Two pressure hulls, 200 across, lie side by side under a fairing in seawater. This part is the top half of a frame that grips both hulls; the lower half is given. Two are needed a year.

Datum: x from the vehicle's middle, z up from the hulls' axes, which are at x ±150.
- Lower half: top at z -0.5, 15 thick, M5 threads at x ±28 and ±263.
- A deck 72 wide sits at z 40 over the inner screws.
- Fairing: inside radius 132 about x ±153, falling through about z 101 at x ±73 toward a dip further in. It rests on 2 mm pads, 15 across, at z 130.3, x ±153, with M6 screws.
- Thruster brackets clamp on with M5 screws, fore and aft, at x ±256 and ±273, z 20. Thrust is 34 N at x 345.
- A 6 mm cable passes at x ±246, z 69, and must lift out sideways.
- The part must not scratch the hulls' coating.

HDPE is soft against the coated hulls, doesn't corrode and takes threads, so I cut the rib from 15 sheet to match the lower half. Its underside stops at z 0.5. The 1 mm gap between the halves lets the screws pull them onto the tubes.

The outline follows each lobe of the fairing at a radius of 128, 4 inside it. Toward the fairing's dip a full circle would reach z 100 at x 73, nearly touching, so a flat brings it down to 97.

A notch in the middle seats the deck at z 40, and steps outboard give the outer screws the same height. The bracket holes stand either side of the outer screw's hole. On each crest a pad seat has an M6 thread 18 deep, in 30 of material above the hull. The cable's notch is 9 wide and open at the side. Inside corners have a radius of 3.5.

The model, in CadQuery:

```python
"""Upper rib, drawn lying flat: y is the height above the hulls' axes and z runs forward from mid-thickness, so AFT points up the rib and AHEAD down it."""

import math
import cadquery as cq

BASELINE = 300
HULL_X = BASELINE / 2
PITCH = {2: 0.4, 3: 0.5, 4: 0.7, 5: 0.8, 6: 1, 8: 1.25, 10: 1.5}
CLEAR = {2: 2.4, 3: 3.4, 4: 4.5, 5: 5.5, 6: 6.6, 8: 9}

HULL_R = 100
RIB_THICK = 15
RIB_GAP = 1
RIB_R = 128
LOBE_X = 153
RIB_SEAT, RIB_NOTCH, RIB_LUG, RIB_CREST, RIB_FILLET = 40, 42, 254, 130.3, 3.5
RIB_FLAT, RIB_FLAT_ANGLE = 125.5, 38  # a flat under the fairing's valley
RIB_BOLT_XS, RIB_GUARD_HOLE = (28, 263), (246, 69)
RIB_BRACKET_HOLES = [(x, 20) for x in (256, 273)]  # one each side of the rib bolt
SHELL_PAD_D = 15


def core_depth(d, thread):
    return thread + 2 * PITCH[d]


RIB_SHELL_THREAD = 18


def lobe(angle, radius=RIB_R):
    """A point round the lobe's centre, the angle running outboard from straight up."""
    return (LOBE_X + radius * math.sin(angle), radius * math.cos(angle))


def rib_outline():
    """One eye of a pair of spectacles, as x and height."""
    foot = RIB_GAP / 2
    hull_half = math.sqrt(HULL_R**2 - foot**2)

    # where the lobe's arcs begin and end
    foot_a = math.acos(foot / RIB_R)
    seat_a = math.acos(RIB_SEAT / RIB_R)
    lug_a = math.asin((RIB_LUG - LOBE_X) / RIB_R)
    flat_a = -math.radians(RIB_FLAT_ANGLE)
    flat_half = math.acos(RIB_FLAT / RIB_R)
    notch_a = math.asin((RIB_NOTCH - LOBE_X) / RIB_R)

    # the pad is lower than its fillets, which run from the lobe to the pad's corners
    pad_half = (SHELL_PAD_D + 3) / 2
    corner_r = math.hypot(pad_half, RIB_CREST)
    fillet_r = RIB_R + RIB_FILLET
    pad_a = math.atan2(pad_half, RIB_CREST) + math.acos(
        (fillet_r**2 + corner_r**2 - RIB_FILLET**2) / (2 * fillet_r * corner_r)
    )
    corner = cq.Vector(LOBE_X + pad_half, RIB_CREST)
    centre = cq.Vector(*lobe(pad_a, fillet_r))
    chord_mid = (corner + cq.Vector(*lobe(pad_a))) * 0.5
    fillet_mid = centre + (chord_mid - centre).normalized() * RIB_FILLET

    return (
        cq.Workplane("XY", origin=(0, 0, -RIB_THICK / 2))
        .moveTo(0, foot)
        .lineTo(HULL_X - hull_half, foot)
        .threePointArc((HULL_X, HULL_R), (HULL_X + hull_half, foot))
        .lineTo(*lobe(foot_a))
        .threePointArc(lobe((foot_a + seat_a) / 2), lobe(seat_a))
        .lineTo(RIB_LUG, RIB_SEAT)
        .lineTo(*lobe(lug_a))
        .threePointArc(lobe((lug_a + pad_a) / 2), lobe(pad_a))
        .threePointArc((fillet_mid.x, fillet_mid.y), (LOBE_X + pad_half, RIB_CREST))
        .lineTo(LOBE_X - pad_half, RIB_CREST)
        .threePointArc((2 * LOBE_X - fillet_mid.x, fillet_mid.y), lobe(-pad_a))
        .threePointArc(lobe((flat_a + flat_half - pad_a) / 2), lobe(flat_a + flat_half))
        .lineTo(*lobe(flat_a - flat_half))
        .threePointArc(lobe((flat_a - flat_half + notch_a) / 2), lobe(notch_a))
        .lineTo(RIB_NOTCH, RIB_SEAT)
        .lineTo(0, RIB_SEAT)
        .close()
    )


half = (
    rib_outline()
    .extrude(RIB_THICK)
    .edges(
        cq.selectors.NearestToPointSelector((RIB_NOTCH, RIB_SEAT, 0))
        + cq.selectors.NearestToPointSelector((RIB_LUG, RIB_SEAT, 0))
    )
    .fillet(RIB_FILLET)
)

# open notches for the side thrusters' cables
half = half.cut(
    cq.Workplane("XY")
    .center(RIB_GUARD_HOLE[0] + RIB_THICK, RIB_GUARD_HOLE[1])
    .slot2D(2 * RIB_THICK + CLEAR[8], CLEAR[8])
    .extrude(RIB_THICK, both=True)
)

half = half.cut(
    cq.Workplane("XY")
    .pushPoints(RIB_BRACKET_HOLES)
    .circle(CLEAR[5] / 2)
    .extrude(RIB_THICK, both=True)
)

half = half.cut(
    cq.Workplane("XZ", origin=(0, RIB_GAP / 2, 0))
    .pushPoints([(x, 0) for x in RIB_BOLT_XS])
    .circle(CLEAR[5] / 2)
    .extrude(-RIB_SEAT)
)

# Blind tapped holes, with their core holes running on.
crest = cq.Workplane("XZ", origin=(LOBE_X, RIB_CREST, 0))
half = half.cut(crest.circle(6 / 2).extrude(RIB_SHELL_THREAD))
crest = cq.Workplane("XZ", origin=(LOBE_X, RIB_CREST, 0))
half = half.cut(crest.circle((6 - PITCH[6]) / 2).extrude(core_depth(6, RIB_SHELL_THREAD)))

result = half.union(half.mirror("YZ"))
```
